Solder balls of 0.3 mm are swept across a mask and drop through it, one onto each pad of a 300 mm wafer. This brief covers the mask's foil.

- **Pads:** one in the middle of each whole die. Dies lie on a 20 mm grid whose lines cross at the wafer's centre. Only dies entirely inside the 300 mm circle count.
- **Accuracy:** a ball must land within 0.05 mm of its pad's centre. Half of that is reserved for alignment.
- **Frame:** 650 mm square outside, with a window of 568 mm at its underside, where the foil is held at a tension of 35 N/cm. The frame slides in between side guides.
- **Below:** ribs 0.075 mm thick, clear of the pads, hold the foil off the wafer.
- **Above:** soft sweepers push loose balls about. No opening may take two balls.
- **Marks:** two cameras align wafer and mask by two marks on the foil's underside, at x = ±100 mm and y = −20 mm from the wafer's centre.
- **Quantity:** 20 a year. Other products will need other patterns.

Thickness decides whether one ball or two stay in an opening. I make the foil 0.3 mm thick, so with the ribs its top is 0.375 mm above the wafer. A seated ball ends 0.075 mm below that, out of the sweepers' way. A second ball's middle would be above the foil, so the sweepers push it off.

The openings are 0.35 mm wide. A ball can then stray (0.35 − 0.3) / 2 = 0.025 mm, the half of the tolerance that alignment leaves. There are 148, one for each whole die.

Hard 301 strip resists dents and wear from balls and sweepers. The tension adds only 3.5 N/mm / 0.3 mm = 12 MPa. Laser cutting needs no tool, which suits 20 a year and changing patterns, and electropolishing smooths the openings.

The sheet is 640 mm square. That leaves 36 mm a side to bond to the frame, and its edges 5 mm inside the frame's.

CAD program (build123d, mm):

```python
"""Ball mask foil."""

import math
from build123d import *

WAFER_D = 300
MASK = 650
BALL_FOIL = 0.3
DIE_PITCH = 20
BALL_OPENING = 0.35
CUT = Mode.SUBTRACT


def span(size):
    """A size lies evenly about the origin; a pair gives the two ends."""
    return tuple(sorted(size)) if isinstance(size, tuple) else (-size / 2, size / 2)


def pull(sketch, along, axis, mode):
    """Extrudes a sketch along an axis; the sketch's x and y are the other two axes, in their order."""
    low, high = span(along)
    plane = {"X": Plane.YZ.offset(low), "Y": Plane.XZ.offset(-high), "Z": Plane.XY.offset(low)}[axis]
    extrude(plane * sketch, amount=high - low, dir=plane.z_dir, mode=mode)


def rod(d, along, at=((0, 0),), axis="Z", mode=Mode.ADD):
    with BuildSketch(mode=Mode.PRIVATE) as section:
        with Locations(*at):
            Circle(d / 2)
    pull(section.sketch, along, axis, mode)


def bore(d, along, at=((0, 0),), axis="Z"):
    rod(d, along, at, axis, CUT)


def slab(u, v, along, radius, axis="Z", mode=Mode.ADD, at=((0, 0),)):
    """A rectangle with round corners, extruded."""
    (u0, u1), (v0, v1) = span(u), span(v)
    with BuildSketch(mode=Mode.PRIVATE) as section:
        with Locations(*[(a + (u0 + u1) / 2, b + (v0 + v1) / 2) for a, b in at]):
            RectangleRounded(u1 - u0, v1 - v0, radius)
    pull(section.sketch, along, axis, mode)


def dies():
    rows = [(k + 0.5) * DIE_PITCH for k in range(-WAFER_D // DIE_PITCH, WAFER_D // DIE_PITCH)]
    return [(x, y) for x in rows for y in rows if math.hypot(abs(x) + DIE_PITCH / 2, abs(y) + DIE_PITCH / 2) < WAFER_D / 2]


def mask_foil(opening, thickness):
    """The two marks for the cameras are blackened on its underside, and don't go through."""
    slab(MASK - 10, MASK - 10, (0, thickness), 2)
    bore(opening, (0, thickness), dies())


with BuildPart() as piece:
    mask_foil(BALL_OPENING, BALL_FOIL)

result = piece.part
```
